On a forklift's moving mast, a 5 mm sensor cable turns over the top beside the lifting chain and must keep pace with it. Its two runs hang 120 mm apart, in line with the chain's, so its centreline runs at a radius of 60 mm. The wheel that guides it turns on a fixed steel pin of 25 mm, in a space 19 mm wide between a steel cheek and a retaining ring, with a flat plate 71 mm above the pin's axis. A spring keeps 15 N in the cable, the wheel turns at about 1 rad/s without lubrication, and 400 are wanted each year.

With 15 N on each side of the wheel, the pin carries only 30 N: 0.07 MPa over its bearing area. Acetal runs dry on steel at that load, so the wheel needs no bush. At 400 a year it is turned from rod, without a mould.

- **Groove:** the floor lies at a radius of 57.5 mm, which puts the middle of a 5 mm cable at 60. It is 8 mm wide, so the cable lies free.
- **Rim:** at 136 mm across it ends 3 mm under the plate. The 5 mm cable can't climb out through that gap, even when slack.
- **Width:** 18 mm leaves 1 mm of side play.
- **Bore:** 25.2 mm, for free running.

The rim's outer edges and the bore's edges are chamfered. The groove's two edges at the rim are drawn sharp, and a slack cable can rub on them: they must be broken by 0.5 mm when the wheel is turned.

The model, in build123d:

```python
"""Cable pulley."""

from build123d import *

CHAIN_R = 60
SHEAVE_PIN_D = 25
PULLEY_D = 136
PULLEY_W = 18
PULLEY_GROOVE = 8
TIP_CABLE_D = 5


def outline(points, radii=None):
    """A flat outline; radii rounds its corners, one number for each."""
    with BuildSketch(mode=Mode.PRIVATE) as flat:
        with BuildLine():
            Polyline(*points, close=True)
        make_face()
        for point, r in zip(points, radii or ()):
            if r:
                fillet(flat.vertices().sort_by_distance((*point, 0))[0], r)
    face = flat.sketch.face()
    return face if face.normal_at().Z > 0 else -face


def section(*points):
    """Half the section of a round piece, as (radius, z)."""
    return Plane.XZ * outline(points)


def turned(profile):
    with BuildPart() as piece:
        revolve(section(*profile), Axis.Z)
    return piece.part


d = PULLEY_D
bore = SHEAVE_PIN_D + 0.2
width = PULLEY_W
groove = PULLEY_GROOVE
floor = CHAIN_R - TIP_CABLE_D / 2

r, a, b = d / 2, width / 2, groove / 2

result = turned([(bore / 2, 0.5 - a), (bore / 2 + 0.5, -a), (r - 1, -a), (r, 1 - a), (r, -b), (floor, -b), (floor, b), (r, b), (r, a - 1), (r - 1, a), (bore / 2 + 0.5, a), (bore / 2, a - 0.5)])
```
